Over each of two rows of battery cells lies a removable steel carrier, and its rear feet need a fixed support behind the cells. Taking the box's middle, front face and underside as zero, the feet stand at height 190 mm and are held by M4 screws at x ±85 and ±115, y 715; the support can join guide rails at x ±189, a divider 22 wide that ends at y 695, and the rear wall at y 743.5. Foam under each carrier pushes this end up with about 250 N, a steel stop for the cells fills the space below up to height 165 with its front face at y 695, and a 0.5 mm insulating sheet on that face goes on up to 187 and needs backing. The carriers come off whenever cells are checked, and 2,000 boxes are made a year.

The carriers need a level shelf, and the insulating sheet needs something behind it above the stop. One angle gives both. I laser cut it from 1.5 mm DC01, fold it once and weld it in.

The shelf is 48.5 mm deep, from the end of the cell space to the rear wall, and 378 mm long, from rail to rail. The lip at its front edge hangs down 24 mm to height 166, 1 mm above the stop. It lies in the same plane as the stop's face, so the sheet is backed up to its top edge.

The lip also stiffens the shelf. Taken as a beam over the 178 mm between divider and rail, with no help from the rear wall, the angle sees 250 × 178 / 4 over a section modulus of 245 mm³, or 45 MPa.

Four 5.4 mm holes take self-clinching M4 nuts. The sheet itself would hold only two turns of thread, too few for screws that are undone at every check.

The model, in FreeCAD:

```python
"""Rear ledge. Zero is the box's middle, the lip's front face (y 695 in the box) and the shelf's top (height 190)."""

import FreeCAD as App
import Part
from FreeCAD import Vector
import math

LENGTH = 745
SHEET = 1.5
REAR_Y = LENGTH - SHEET
CLINCH = {4: (5.4, 7.9, 2), 5: (6.4, 8.7, 2), 6: (8.7, 11, 4), 8: (10.5, 12.7, 5.5)}  # clinch nuts: hole, body, height
BAY_W = 178
BAY_L = 585
BAY_FRONT = 110
DIVIDER_W = 22
BAY_X = (DIVIDER_W + BAY_W) / 2
BAY_REAR = BAY_FRONT + BAY_L
ROWS = (-BAY_X, BAY_X)
RAIL_X = DIVIDER_W / 2 + BAY_W
LEDGE_H = 24
CARRIER_FEET = [(x, y) for x in (-15, 15) for y in (-BAY_L / 2 - 20, BAY_L / 2 + 20)]


def folded(t, depth, height):
    """Section of an angle in sheet t thick; depth and height are outside sizes."""
    radius = 1.5 * t
    inner = radius - t / 2
    outer = radius + t / 2
    c = outer  # bend centre at y = c, z = -c
    k = math.sqrt(0.5)
    wire = Part.Wire([
        Part.makeLine(Vector(0, 0, -height), Vector(0, 0, -c)),
        Part.Arc(Vector(0, 0, -c), Vector(0, c - k * outer, -c + k * outer), Vector(0, c, 0)).toShape(),
        Part.makeLine(Vector(0, c, 0), Vector(0, depth, 0)),
        Part.makeLine(Vector(0, depth, 0), Vector(0, depth, -t)),
        Part.makeLine(Vector(0, depth, -t), Vector(0, c, -t)),
        Part.Arc(Vector(0, c, -t), Vector(0, c - k * inner, -c + k * inner), Vector(0, t, -c)).toShape(),
        Part.makeLine(Vector(0, t, -c), Vector(0, t, -height)),
        Part.makeLine(Vector(0, t, -height), Vector(0, 0, -height)),
    ])
    return Part.Face(wire)


section = folded(SHEET, REAR_Y - BAY_REAR, LEDGE_H)
ledge = section.translated(Vector(-RAIL_X, 0, 0)).extrude(Vector(2 * RAIL_X, 0, 0))
holes = [
    Part.makeCylinder(CLINCH[4][0] / 2, 3 * SHEET, Vector(row + x, y - BAY_L / 2, -2 * SHEET))
    for row in ROWS for x, y in CARRIER_FEET if y > 0
]
ledge = ledge.cut(holes)

result = ledge
Part.show(result)
```
